The hand turns an engine leveler's crank by this grip, with up to 200 N and often in oily gloves. It spins on a fixed steel shank, 8 mm thick and 22.8 mm long, that stands on the flat face of an 18 mm wide crank arm. At the shank's far end is a head 13 mm across and 5 mm high, which keeps the grip on but must not rub the palm. 10,000 a year, for a cheap tool.

I mould it in polypropylene, which resists oil and turns on steel without grease. A solid grip would sink and cool slowly, so it is a 2 mm shell round a central hub, joined by four thin ribs and cored out from the outer end.

The hub is 22 mm long, which leaves 0.8 mm of end play on the shank. Its bore is 8.3 mm at the arm and opens slightly outward, so that the core draws. At 200 N the mean pressure is only 200 / (8 x 22) = 1.1 MPa.

The shell is 29 mm long, so its rim reaches more than 1 mm past the screw's head and keeps the palm off it. It widens from 18 mm at the arm, the arm's own width, to 27 mm, which stops the hand from sliding off. The outer part has 1° of draft, and the rim is rounded.

The part in CadQuery (millimetres):

```python
"""Knob. A tapered shell round a ribbed hub, cored out from its outer end."""

from math import radians, tan
import cadquery as cq

KNOB_L, KNOB_D, KNOB_NECK_D, KNOB_CONE, KNOB_EDGE = 29, 27, 18, 16, 1.5
KNOB_WALL, KNOB_FLOOR, KNOB_HUB_L, KNOB_BORE, KNOB_RIB, KNOB_RIBS = 2, 2, 22, 8.3, 1, 4
DRAFT = 1

slope, r, neck, bore = tan(radians(DRAFT)), KNOB_D / 2, KNOB_NECK_D / 2, KNOB_BORE / 2
waist = r - slope * (KNOB_L - KNOB_CONE)
floor = neck + (waist - neck) * KNOB_FLOOR / KNOB_CONE - KNOB_WALL
hub = bore + KNOB_WALL

rib_z = KNOB_FLOOR - 1
rib = (
    cq.Workplane("XY")
    .workplane(offset=rib_z)
    .moveTo((hub + neck - KNOB_WALL) / 2, 0)
    .rect(neck - hub, KNOB_RIB + 2 * slope * (KNOB_CONE - rib_z))
    .workplane(offset=KNOB_CONE - rib_z)
    .moveTo((hub + waist - KNOB_WALL) / 2, 0)
    .rect(waist - hub, KNOB_RIB)
    .loft(combine=True)
)

section = (
    cq.Sketch()
    .polygon([
        (bore, 0), (neck, 0), (waist, KNOB_CONE), (r, KNOB_L), (r - KNOB_WALL, KNOB_L), (waist - KNOB_WALL, KNOB_CONE),
        (floor, KNOB_FLOOR), (hub, KNOB_FLOOR), (hub - slope * KNOB_HUB_L / 2, KNOB_HUB_L),
        (bore + slope * KNOB_HUB_L / 2, KNOB_HUB_L), (bore, 0),
    ])
    .vertices(">X")
    .fillet(KNOB_EDGE)
    .reset()
    .vertices(cq.selectors.BoxSelector((0, KNOB_CONE - 0.01, -1), (KNOB_D, KNOB_CONE + 0.01, 1)))
    .fillet(KNOB_CONE)
    .reset()
    .vertices(cq.selectors.BoxSelector((0, KNOB_FLOOR - 0.01, -1), (KNOB_D, KNOB_FLOOR + 0.01, 1)))
    .fillet(KNOB_WALL / 4)
    .reset()
)

knob = cq.Workplane("XZ").placeSketch(section).revolve(360, (0, 0, 0), (0, 1, 0))
for i in range(KNOB_RIBS):
    knob = knob.union(rib.rotate((0, 0, 0), (0, 0, 1), i * 360 / KNOB_RIBS))

result = knob
```
